Please design the small gear for the motor that tilts a robot's wrist.

The motor shaft is 19 mm in diameter and ends 35 mm from the motor's flange. Its key is 6 mm wide and 20 mm long, with its middle 22 mm from the flange. The gear has to pass, on the shaft, through a 70 mm opening in the housing.

It drives a hardened wheel of 95 teeth, module 1.5, on an axis 90 mm away. The wheel's teeth lie between 19 and 34 mm from the flange.

The motor gives 3.2 N m continuously and 8.7 N m at peak, reversing often, at up to 5,300 rpm. It runs in grease. 300 are needed each year, and a fitter must be able to take one off the shaft.

The centre distance leaves 25 teeth for this gear: 120 in all at module 1.5, less the wheel's 95. Its tip diameter is 40.5 mm, so it enters the housing with the motor.

The teeth run from 18 to 35 mm, 1 mm past the wheel's at both sides. At peak they carry 8.7 / 0.01875 = 464 N, or about 60 MPa at the root over the 15 mm in mesh.

The thin place is at the keyway's corners, where 4.2 mm of steel remains under the tooth root and 3.3 mm in the hub, which carries no teeth. That is enough for this force.

A hub of 32 mm runs from 6 to 18 mm. It holds an M5 set screw, a quarter turn from the key, which fixes the gear endways and can be loosened again.

The blank is turned from 16MnCr5, hobbed, broached and case hardened for the reversing load. The bore is ground last, so that it runs true at speed.

The model, in CadQuery:

```python
"""J5 pinion."""

import math
import cadquery as cq

BACKLASH = 0.06  # off each tooth
KEY = {4: (4, 2.5, 1.8), 5: (5, 3, 2.3), 6: (6, 3.5, 2.8), 10: (8, 5, 3.3)}  # DIN 6885: height, depth in shaft, depth in hub


def polar(r, angle):
    return r * math.cos(math.radians(angle)), r * math.sin(math.radians(angle))


def half_tooth(module, teeth, r):
    """Half the angle that an involute tooth of 20 degrees takes at radius r."""
    pitch_r, alpha = module * teeth / 2, math.radians(20)
    roll = math.acos(min(1, pitch_r * math.cos(alpha) / r))
    return (math.pi * module / 2 - BACKLASH) / (2 * pitch_r) + math.tan(alpha) - alpha - math.tan(roll) + roll


def tooth_gaps(module, teeth, z0, z1):
    """What the hob takes from the blank: a ring with the toothed outline as its hole. A tooth stands on +x."""
    pitch_r = module * teeth / 2
    radii = (pitch_r - 1.25 * module, pitch_r, pitch_r + 1.1 * module)

    def flank(k, side):
        return [polar(r, k * 360 / teeth + side * math.degrees(half_tooth(module, teeth, r))) for r in radii]

    ring = cq.Workplane("XY", origin=(0, 0, z0)).circle(pitch_r + 2 * module).moveTo(*flank(0, -1)[0])
    for k in range(teeth):
        rise, fall = flank(k, -1), flank(k, 1)[::-1]
        if k > 0:
            ring = ring.lineTo(*rise[0])
        ring = ring.threePointArc(rise[1], rise[2]).lineTo(*fall[0]).threePointArc(fall[1], fall[2])
    return ring.close().extrude(z1 - z0)


def tip_radius(module, teeth):
    return module * (teeth + 2) / 2


def lead_in(bore, z0, z1, c=0.5):
    """A through bore with a chamfer at each end."""
    return (bore / 2 + c, z0), (bore / 2, z0 + c), (bore / 2, z1 - c), (bore / 2 + c, z1)


WRIST_MODULE, WHEEL_FACE = 1.5, 15  # module, and width of the wheel's teeth
J5_PINION_TEETH = 25
CUP_STEP = 47
WHEEL_HUB = 13
J5_TEETH_Z = CUP_STEP - WHEEL_FACE - WHEEL_HUB

shaft, key_w = 19, 6  # the motor's shaft and its key
end_screw = 6
set_screw = 5
hub_d, start = 32, 6
z0, z1 = J5_TEETH_Z - 1, J5_TEETH_Z + WHEEL_FACE + 1

r = tip_radius(WRIST_MODULE, J5_PINION_TEETH)
outside = [(hub_d / 2 - 1, start), (hub_d / 2, start + 1), (hub_d / 2, z0), (r, z0), (r, z1)]
inside = lead_in(shaft, start, z1)
gear = cq.Workplane("XZ").polyline([*outside, *inside[::-1]]).close().revolve(360, (0, 0), (0, 1))

# Radial, a quarter turn from the key.
gear = gear.cut(
    cq.Workplane("XZ", origin=(0, 0, start + end_screw * 0.9))
    .circle(set_screw / 2)
    .extrude(-hub_d / 2)
)

# A parallel key on the +x side of a shaft along z.
roof = shaft / 2 + KEY[key_w][2]
gear = gear.cut(
    cq.Workplane("XY", origin=(0, 0, start))
    .box(roof, key_w, z1 - start, centered=(False, True, False))
)

gear = gear.cut(tooth_gaps(WRIST_MODULE, J5_PINION_TEETH, z0, z1))

result = gear
```
